Please design what closes the rear of a robot's base and carries its connections. Positions are (sideways from the middle, height above the floor) in mm.

The cast box has a face 310 × 128 and an opening 282 × 100, both centred on (0, 74). It has M5 threads at −147, −49, 82 and 147, each at heights 18 and 130.

To be carried:
- two rectangular sockets at (110, 74) and (54, 74), bodies 34 × 85, each held from outside by four M4 screws on 32 × 103
- threaded sockets with nuts behind: M20 at (−58, 104), M24 at (−76, 52), M12 at (−112, 106) and (−124, 80)
- a battery lid 68 × 120 at (−6, 74), four M4 screws on 52 × 108, with a 52 × 92 circuit board that passes through

Heavy plugs are pulled by hand. Rubber gaskets under this part and under the lid keep out dust and splashes. 2,000 a year.

Everything mounts on one flat face, so a laser-cut plate of S235 does it. At 308 × 127 mm it stays just inside the box's edge and covers 13 mm of gasket beside the opening.

The M4 threads set the thickness. Tapped into the plate, they spare loose nuts behind the rectangular sockets and the lid, and 5 mm gives seven turns of 0.7 mm pitch. The same 5 mm stays flat between the eight M5 screws and bears the pull of the plugs.

The rectangular openings are 35 × 86 mm, half a millimetre clear of the bodies all round. The lid's opening is 55 × 95, so the board passes and 6.5 mm is left at each side for the gasket. The holes for the threaded sockets are 0.4 mm over their threads. The narrowest web between the rectangular openings is 15 mm.

The plate is too large to tumble, so its edges are broken on the mill, before zinc plating with yellow passivation.

The part in CadQuery (millimetres):

```python
"""Connector plate."""

import cadquery as cq


def grid(columns, rows, across, along, middle=0):
    return [(across * (u - (columns - 1) / 2), middle + along * (v - (rows - 1) / 2)) for v in range(rows) for u in range(columns)]


GASKET_FITTED = 0.8
CLEAR = {3: 3.4, 4: 4.5, 5: 5.5, 6: 6.6, 8: 9, 10: 11, 12: 13.5}
BOX_REAR, BOX_HALF, BOX_LOW, BOX_TOP = -296, 155, 10, 138
BOX_MIDDLE = (0, (BOX_LOW + BOX_TOP) / 2)
BASE_PLATE_TAPS = [(y, z) for y in (-147, -49, 82, 147) for z in (BOX_LOW + 8, BOX_TOP - 8)]
PANEL_SHEET, PANEL_BACK = 5, BOX_REAR - GASKET_FITTED
PANEL_FACE, PANEL_SIZE = PANEL_BACK - PANEL_SHEET, (2 * BOX_HALF - 2, BOX_TOP - BOX_LOW - 1)
POWER_SOCKET, SIGNAL_SOCKET = (110, 74), (54, 74)  # heavy-duty housings, size 16B; pins in the one and sleeves in the other, so that their leads can't be swapped
SOCKET_CUTOUT = (35, 86)
SOCKET_SCREWS = grid(2, 2, 32, 103)
FEEDER_SOCKET, WELD_SOCKET, GAS_SOCKETS = (-58, 104), (-76, 52), [(-112, 106), (-124, 80)]
FEEDER_SOCKET_D, WELD_SOCKET_D, GAS_SOCKET_D = 20, 24, 12
BOARD_MIDDLE = (-6, 74)
PANEL_SOCKET_TAPS = [(y + u, z + v) for y, z in (POWER_SOCKET, SIGNAL_SOCKET) for u, v in SOCKET_SCREWS]
LID_OPENING = (55, 95)
PANEL_LID_TAPS = [(BOARD_MIDDLE[0] + u, BOARD_MIDDLE[1] + v) for u in (-26, 26) for v in (-54, 54)]


def oblong(spot, width, height, radius):
    """A block with rounded corners, as thick as the panel."""
    return (
        cq.Workplane("YZ", origin=(PANEL_FACE, *spot))
        .rect(width, height)
        .extrude(PANEL_SHEET)
        .edges("|X")
        .fillet(radius)
    )


plate = oblong(BOX_MIDDLE, *PANEL_SIZE, 4).cut(oblong(BOARD_MIDDLE, *LID_OPENING, 2))
for spot in (POWER_SOCKET, SIGNAL_SOCKET):
    plate = plate.cut(oblong(spot, *SOCKET_CUTOUT, 2))

result = (
    plate.copyWorkplane(cq.Workplane("YZ", origin=(PANEL_BACK, 0, 0)))
    .pushPoints(BASE_PLATE_TAPS).hole(CLEAR[5])
    .pushPoints([FEEDER_SOCKET]).hole(FEEDER_SOCKET_D + 0.4)
    .pushPoints([WELD_SOCKET]).hole(WELD_SOCKET_D + 0.4)
    .pushPoints(GAS_SOCKETS).hole(GAS_SOCKET_D + 0.4)
    .pushPoints(PANEL_SOCKET_TAPS + PANEL_LID_TAPS).hole(4)
)
```
